A ring magnet tells fixed Hall sensors where the rotor stands, and it needs a carrier on the shaft. Datum: the rear end face of the rotor's hub, on the shaft axis.

The shaft is 10.02 ±0.004 mm across from there rearward. The magnet is ferrite, 28 mm outside, 20 mm inside and 2.5 mm thick, and is glued on. Its rear face, which the sensors read, must lie 4.9 mm behind the datum. The rotor hub's end is 15.05 mm across and has an 11 mm bore. Round it, a balance ring 28 mm across ends flush with the datum and should not be touched.

The finished rotor is pushed through a winding with a 29.5 mm bore, so keep 0.5 mm clear all round. The carrier must neither slip nor creep at 3,820 rpm. We build 800 motors a year.

Steel, because a steel backing closes the magnet's field behind it and strengthens the face that the sensors read. The free-cutting grade 11SMnPb30 suits a small turned part.

The 10 mm bore presses on the shaft by 0.02 mm, and the hub is pushed up to the datum. The bore is made to H6, which keeps the press between 0.007 and 0.024 mm. The magnet seats on a flange whose rear face lies 2.4 mm behind the datum, so its own 2.5 mm brings its rear face to 4.9 mm without measuring. A 19.9 mm spigot, 2.5 mm long, centres the magnet and leaves 0.05 mm all round for glue.

On the datum's side of the magnet, a flange 28 mm across and 1.5 mm thick backs the whole ring. It passes the winding with 0.75 mm to spare. A 15 mm neck holds the flange 0.9 mm off the balance ring.

The part in build123d (millimetres):

```python
"""Sensor hub. z = 0 is its rear end, level with the magnet's rear face; z runs forward, and the datum is at z = 4.9."""

from build123d import *

LEAD_IN = 0.3
STACK_X = 15.5
BOND = 0.05
RING_T = 3
HUB_X = STACK_X - RING_T
SENSOR_X, SENSOR_OD, SENSOR_ID, SENSOR_T = 7.6, 28, 20, 2.5
SENSOR_HUB_BORE, SENSOR_FLANGE_T, SENSOR_NECK_D = 10, 1.5, 15


def step(d, z0, z1, mode=Mode.ADD):
    """A turned diameter from z0 to z1."""
    with Locations((0, 0, (z0 + z1) / 2)):
        Cylinder(d / 2, abs(z1 - z0), mode=mode)


with BuildPart() as hub:
    step(SENSOR_ID - 2 * BOND, 0, SENSOR_T)
    step(SENSOR_OD, SENSOR_T, SENSOR_T + SENSOR_FLANGE_T)
    step(SENSOR_NECK_D, SENSOR_T, HUB_X - SENSOR_X)
    Hole(SENSOR_HUB_BORE / 2)
    chamfer(hub.edges().group_by(Axis.Z)[0] + hub.edges().group_by(Axis.Z)[-1], LEAD_IN)

result = hub.part
```
